- Holds the free end of a 16 mm ball screw on a linear axis and stops the saddle if the controller fails.
- Datum: the bed's top face, z = 0, and the block face toward the saddle, x = 0.
- Screw axis at z = 32 mm. Its end carries a 6000 bearing (26 mm outside, 8 mm wide), which must slide lengthwise as the screw warms.
- Two ribs on the bed, 60.2 mm apart and 2 mm high, locate the block. Two M6 screws come up through the bed at x = 10, y = ±22.
- A rubber buffer with an M4 × 10 stud faces the saddle at z = 10.
- On some axes an arm passes over at z = 64. A sensor 10 mm tall, on two M3 screws 16 mm apart, must see it from 1 to 4 mm away.
- Worst push on the buffer: 2,150 N, from a 1.9 N m motor stalled on a 5 mm lead at 90% efficiency, as a failed controller no longer limits it.
- 160 a year.

The bore and its place on the bed are what needs precision here, so the part is a plain block milled from aluminium 6061-T6, 20 × 60 × 52 mm.

The 60 mm width drops between the bed's ribs with 0.1 mm to spare each side, which sets the bore in line without dowels. The bore is 26 H7 right through. The bearing can slide in it, and the tool passes out at the far side. A 0.5 mm chamfer leads the bearing in.

The height follows from the sensor: 64 − 10 − 52 leaves 2 mm to the passing arm. That puts 7 mm of metal over the bore. The M3 holes sit 8 mm off centre, where the round bore falls away and leaves more depth.

At the buffer, 2,150 N acts only 10 mm above the bed. The tipping moment is 21.5 N m. The two M6 screws stand 10 mm from the edge that the block would tip over, so each takes about 1.1 kN, which they hold easily. Every block gets the sensor holes, so one part fits all axes.

The model, in FreeCAD:

```python
"""End block."""

import FreeCAD as App
import Part
from FreeCAD import Vector

SCREW_Z = 32
BLOCK_W = 60
END_BLOCK_L = 20
END_BLOCK_H = 52
BLOCK_SCREW_Y = 22
END_BUFFER_Z = 10
SENSOR_PITCH = 16
PITCH = {3: 0.5, 4: 0.7, 5: 0.8, 6: 1, 8: 1.25, 10: 1.5}
X = Vector(1, 0, 0)
Z = Vector(0, 0, 1)


def grid(xs, ys, zs):
    return [Vector(x, y, z) for x in xs for y in ys for z in zs]


def both(size, middle=0):
    return (middle - size, middle + size)


def block(xs, ys, zs):
    return Part.makeBox(xs[1] - xs[0], ys[1] - ys[0], zs[1] - zs[0], Vector(xs[0], ys[0], zs[0]))


def holes(shape, points, way, d, depth):
    return shape.cut([Part.makeCylinder(d / 2, depth, p, way) for p in points])


def tapped(shape, points, way, d, depth):
    """Blind threads; the core is drilled three pitches deeper."""
    shape = holes(shape, points, way, d, depth)
    return holes(shape, points, way, d - PITCH[d], depth + 3 * PITCH[d])


def chamfered(shape, points, way, d, size):
    """A 45 degree lead-in on the mouth of a hole of diameter d."""
    return shape.cut([Part.makeCone(d / 2 + size, d / 2, size, p, way) for p in points])


housing = block((0, END_BLOCK_L), both(BLOCK_W / 2), (0, END_BLOCK_H))
housing = holes(housing, [Vector(0, 0, SCREW_Z)], X, 26, END_BLOCK_L)  # H7, the 6000 bearing floats
housing = chamfered(housing, [Vector(0, 0, SCREW_Z)], X, 26, 0.5)
housing = tapped(housing, grid([END_BLOCK_L / 2], both(BLOCK_SCREW_Y), [0]), Z, 6, 12)
housing = tapped(housing, [Vector(0, 0, END_BUFFER_Z)], X, 4, 12)
housing = tapped(housing, grid([END_BLOCK_L / 2], both(SENSOR_PITCH / 2), [END_BLOCK_H]), -Z, 3, 6.3)  # for the sensor that sees the arm

result = housing
Part.show(result)
```
